Two straight legs join the ball joint of an upper wishbone to its two pivots. Seen from the ball's centre, the pivot axis lies 210 mm inboard and the pivot eyes, 36 mm square and 44 mm long, sit 180 mm to each side, with their near faces 192 mm from the ball; the head round the ball offers each leg a flat 32 x 32 mm face, square to the leg and 29 mm out. A kerb blow puts 3 kN fore and aft on the ball, and a coil spring 72 mm across stands between the legs, 91 mm inboard of the ball. Head and eyes are of steel, and 800 legs are needed a year.

From the head to the middle of the eye's near face, each leg runs at 43° to the cross line and is 234 mm long on its middle line. With two legs spread like this, the kerb blow is mostly push in one and pull in the other. It acts on the line from the ball to the pivot's centre, at 41°: 3,000 / (2 × sin 41°) = 2.3 kN. That centre lies 18 mm behind the eye's near face, so half the blow also bends the leg there, by 1,500 × 18 = 27 Nm.

Round tube of 25 x 4 mm in S355 carries the push at 9 MPa and the bending at 22 MPa, together 31 MPa, so strength has a wide margin. The diameter is set by the joints and the spring. It leaves 3.5 mm round the tube on the 32 mm head for a weld. The slanted end measures 34 mm along the eye, which is 44 mm long. The spring keeps about 13 mm of air at mid travel.

One end is cut square and the other at 43°. Both are plain saw cuts, with no notching to fit a round eye. Turned over, the same leg serves front and back.

CAD program (CadQuery, mm):

```python
"""Upper leg. x runs along its middle line from the square end, which lies 29 from the ball's centre."""

from math import atan, cos, degrees, hypot, radians, sin
import cadquery as cq

PIVOT_Y = 180
LOW_PIVOT, TOP_PIVOT = cq.Vector(262, 0, 195), cq.Vector(287, 0, 410)
LOW_BALL, TOP_BALL = cq.Vector(544, 0, LOW_PIVOT.z), cq.Vector(497, 0, TOP_PIVOT.z)  # the kingpin leans in by 12 degrees, and leaves a scrub radius of 63
LOW_ARM, TOP_ARM = LOW_BALL.x - LOW_PIVOT.x, TOP_BALL.x - TOP_PIVOT.x
ARM_TUBE, ARM_WALL = 25, 4
EYE = 36
HEAD_REACH = {LOW_ARM: 37, TOP_ARM: 29}  # to the faces that the legs are welded to


def mitre(body, x, angle):
    """A saw cut through x that moves along the tube as y rises."""
    plane = cq.Plane(
        origin=(x, 0, 0),
        xDir=(0, 0, 1),
        normal=(cos(radians(angle)), -sin(radians(angle)), 0),
    )
    return body.cut(cq.Workplane(plane).rect(4 * ARM_TUBE, 4 * ARM_TUBE).extrude(2 * ARM_TUBE))


def leg(arm):
    """A wishbone leg's angle to the cross line, and its length on the middle line."""
    return degrees(atan(PIVOT_Y / (arm - EYE / 2))), hypot(PIVOT_Y, arm - EYE / 2) - HEAD_REACH[arm]


def wishbone_tube(arm):
    angle, long = leg(arm)
    tube = (
        cq.Workplane("YZ")
        .circle(ARM_TUBE / 2)
        .circle(ARM_TUBE / 2 - ARM_WALL)
        .extrude(long + ARM_TUBE)
    )
    return mitre(tube, long, -angle)


result = wishbone_tube(TOP_ARM)
```
